- Two side plates join a glazing robot's boom to its hinge and its lift cylinders: 120 a year.
- Coordinates: u forward along the boom from above the hinge, v up from the boom's axis.
- Each is welded to an upright flat side of the boom tube, flat over v ±50, from u −297 to 1360.
- Hinge pin, 40 mm, at (0, −200). It must not turn here; its retaining screw is M8 at (0, −160).
- A welded boss, 55 mm outside, for the lift cylinder's pin at (625, −72).
- A pipe clamp on two M6 screws at (270, ±35).
- A lifting eye above the tube, near the hinge, open enough for a large shackle.
- Loads on each plate, with the pane slewed to one side: up to 42 kN at the hinge while the boom lifts, and up to 33 kN upward at the cylinder pin while it stands.
- Outdoors. Keep the weight down.

The main forces lie in the plate's own plane, so a flat laser-cut sheet of S355 does the job without bends. At 9.53 mm the pressure is 33,000 / (55 × 9.53) = 63 MPa round the boss and 42,000 / (40 × 9.53) = 110 MPa at the hinge pin.

The outline follows the load: a 98 mm radius round the hinge, a deep belly below the tube, and a 46 mm radius round the boss. Hollow curves join these, so there is no sharp inside corner. The long upper part lies on the tube's flat side for welding.

Three round windows of 116, 96 and 80 mm take weight out of the belly. At least 57 mm of plate is left between them.

The lifting eye is part of the same plate: a 50 mm hole with a 25 mm rim. The pin hole is 40.2 mm and the small holes are tapped. The plate is the same from both faces, so one part serves left and right.

CAD program (build123d, mm):

```python
"""Cheek."""

from math import acos, atan2, cos, degrees, hypot, radians, sin
from build123d import *

T10 = 9.53
CUT_PLAY = 0.3  # on a cut hole round a pin, boss or sleeve
PIN_HOLE = 0.2  # on a hole that holds a pin's end
FLAG_PITCH = 40
COLUMN_HALF = 98
PIVOT_D = 40
BOOM_OVER = 200
CHEEK_HOLES = (((462, -132), 80), ((298, -150), 96), ((135, -164), 116))
EYE_AT = (35, 186)
LIFT_TOP = (625, -72)
BOSS_D = 55
CLAMP_US = (270, 740)
CLAMP_PITCH = 70


def polar(r, angle, about=(0, 0)):
    return about[0] + r * cos(radians(angle)), about[1] + r * sin(radians(angle))


def pair(a, about=(0, 0), angle=0):
    return [polar(a / 2, angle + turn, about) for turn in (180, 0)]


def joined(turns):
    """The face inside a row of corners, each (start, middle, end) of its arc, or one point three times."""
    edges = []
    for (a, m, b), (c, _, _) in zip(turns, turns[1:] + turns[:1]):
        if (a - b).length > 1e-6:
            edges.append(Edge.make_three_point_arc(a, m, b))
        if (b - c).length > 1e-6:
            edges.append(Edge.make_line(b, c))
    return Face(Wire(edges))


def belt(*discs):
    """A face whose edge runs anticlockwise round discs (x, y, r): r is 0 at a sharp corner, and negative in a hollow."""
    normals = []
    for (x0, y0, r0), (x1, y1, r1) in zip(discs, discs[1:] + discs[:1]):
        normals.append(degrees(atan2(y1 - y0, x1 - x0) - acos((r0 - r1) / hypot(x1 - x0, y1 - y0))))
    turns = []
    for k, (x, y, r) in enumerate(discs):
        sweep = (normals[k] - normals[k - 1]) % 360 - 360 * (r < 0)
        turns.append(tuple(Vector(*polar(r, normals[k - 1] + sweep * f, (x, y))) for f in (0, 0.5, 1)))
    return joined(turns)


def holes(points, d):
    """Round holes in the sketch in hand."""
    with Locations(*points):
        Circle(d / 2, mode=Mode.SUBTRACT)


with BuildPart() as cheek:
    with BuildSketch():
        add(belt((0, -BOOM_OVER, COLUMN_HALF), (25, -238, COLUMN_HALF), (196, -345, -60), (430, -130, 108), (*LIFT_TOP, 46), (690, 28, 20), (150, 78, -30), (*EYE_AT, 50), (-58, 28, 20)))
        for at, d in CHEEK_HOLES:
            holes([at], d)
        holes([EYE_AT], 50)
        holes([(0, -BOOM_OVER)], PIVOT_D + PIN_HOLE)
        holes([(0, FLAG_PITCH - BOOM_OVER)], 8)
        holes([LIFT_TOP], BOSS_D + CUT_PLAY)
        holes(pair(CLAMP_PITCH, (CLAMP_US[0], 0), 90), 6)
    extrude(amount=T10)

result = cheek.part
```
